- The handle of a rope ascender, held for hours by a cold, gloved right hand.
- Datum: fixed by the holes below; x right, y up, z forward from the back of its plate.
- It sits on a limb of anodised aluminium, 4 mm thick and at most 19 mm wide. The limb's middle runs through four 6 mm holes at (49, 26), (59, 47), (67, 68) and (72, 88).
- Fingers need 30 mm of depth over a length of 80 mm. The frame's opposite edge runs from (8, 50) to (14, 91).
- A carabiner and a screw link turn in holes of 16 mm at (12, 22) and 11.5 mm at (24, 11). Leave 2 mm of bare plate round each.
- A cam sweeps a 56 mm radius about (51.5, 159.5), between z = 6 and 17. Stay clear of it.
- The hand pulls both ways along the limb; the climbing load stays in the frame.
- Mud, water, frost, sweat. 30,000 a year.

A bare 4 mm edge would cut into the hand, so the limb needs a soft, thick cover that can't slide. I mould TPE straight over the frame. It flows through the four holes and joins front to back, with no screws or glue.

The parting lies in the plate's middle plane, so both halves are alike and draw freely. With the plate inside, the grip is about 11 mm thick at its thin tail and grows to nearly 16 mm toward the palm. Its edges roll over from the seam to a flat crown.

On the inside a swell near the top gives the first finger a stop. The tail runs along the bottom of the opening, so that the hand doesn't rest on bare metal there. Two scallops leave the two lower holes free and give the mould flat plate to shut on. The top edge is cut on a slant, which keeps it about 1.4 mm outside the cam's sweep.

CAD program (CadQuery, mm):

```python
"""Grip."""

from math import sin, tan
import cadquery as cq

HEIGHT, SHEET, EDGE_R = 190, 4, 1
AXLE_D = 6
PLATE = [
    (13, 132, 10), (3.5, 116, 10), (3.5, 104, 100), (-4, 16, 16), (10.5, 1, 28), (34, 1, 28),
    (61, 26, 70), (81.5, 80, 110),  # limb inside the grip
    (83.5, 126.5, 20), (70.5, 138.5, 6), (69.5, 146, 4), (57, 149.5, 5), (36, HEIGHT, 0), (13, HEIGHT, 0),
]
OPENING = [
    (73, 133, 19), (44.5, 133, 24), (17.5, 115, 54), (6.5, 42, 14),
    (27, 27.5, 18), (42, 27, 12), (56.5, 62, 100), (62, 87, 10), (70.5, 103, 15),  # edge inside the grip
]
KEY_HOLES = [(72, 88), (67, 68), (59, 47), (49, 26)]  # drilled through the limb, they key the grip
BIG_HOLE, BIG_D = (12, 22), 16
SMALL_HOLE, SMALL_D = (24, 11), 11.5
GRIP_T, GRIP_TAPER, SEAM_T = 10, 2, 0.6  # thickness at x = 0 and slope of each crown; the back is like the front
GRIP = [
    ((29.5, -4, 3.5), (32.5, 2, 1.5)), ((59.5, 17, 75), (55, 20, 70)), ((86.5, 81, 130), (81, 82, 120)),
    ((86.5, 113.5, 3.5), (82, 109, 1.5)), ((69.5, 104.5, 3), (71, 103, 2)), ((64, 95.5, 30), (66, 94, 30)),
    ((57, 89, 3), (60, 88, 2)), ((54.5, 68, 110), (58, 67, 110)), ((37, 28.5, 12), (39, 26, 14)),
    ((23, 31, 14), (23, 30, 14)), ((14.5, 39, 2.5), (14.5, 37.5, 1.5)), ((8.5, 33, 2), (11, 34, 0.5)),
    ((22, 31, 9.5), (23, 31.5, 10)), ((22.5, 19, 2), (24.5, 21, 1)), ((34, 18.5, 7.5), (36, 20, 8.5)),
    ((31, 6, 5), (33, 8.5, 3)),
]
GRIP_ROLL = [(0.04, 0), (0.09, 0.3), (0.2, 0.57), (0.4, 0.8), (0.67, 0.94), (1, 1)]  # share of the way in, and up


def outline(corners):
    """The closed wire through a list of corners, each with its radius."""
    points = [cq.Vector(x, y) for x, y, _ in corners]
    path = cq.Workplane("XY")
    for i, (point, (_, _, radius)) in enumerate(zip(points, corners)):
        back = (points[i - 1] - point).normalized()
        ahead = (points[(i + 1) % len(points)] - point).normalized()
        half = back.getAngle(ahead) / 2
        reach = radius / tan(half)
        start, end = point + back * reach, point + ahead * reach
        path = path.lineTo(start.x, start.y) if i else path.moveTo(start.x, start.y)
        if radius:
            middle = point + (back + ahead).normalized() * (radius / sin(half) - radius)
            path = path.threePointArc((middle.x, middle.y), (end.x, end.y))
    return path.close()


def frame_plate():
    plate = outline(PLATE).extrude(SHEET).cut(outline(OPENING).extrude(SHEET))
    for centre, d in ((BIG_HOLE, BIG_D), (SMALL_HOLE, SMALL_D)):
        plate = plate.cut(cq.Workplane("XY").moveTo(*centre).circle(d / 2).extrude(SHEET))
    plate = plate.faces("|Z").edges().fillet(EDGE_R)
    return plate.cut(cq.Workplane("XY").pushPoints(KEY_HOLES).circle(AXLE_D / 2).extrude(SHEET))


def grip_body():
    """The grip's outside, with its seam in the plate's middle plane."""
    sections = []
    for inward, up in GRIP_ROLL:
        corners = [[a + (b - a) * inward for a, b in zip(*corner)] for corner in GRIP]
        place = cq.Location((0, 0, SHEET / 2 + up * GRIP_T / 2), (0, 1, 0), -up * GRIP_TAPER)
        sections.append(outline(corners).val().moved(place))
    crown = cq.Workplane(obj=cq.Solid.makeLoft(sections))
    seam = outline([seam for seam, _ in GRIP]).extrude(SEAM_T / 2, both=True).translate((0, 0, SHEET / 2))
    return crown.mirror("XY", (0, 0, SHEET / 2), union=True).union(seam)


result = grip_body().cut(frame_plate())
```
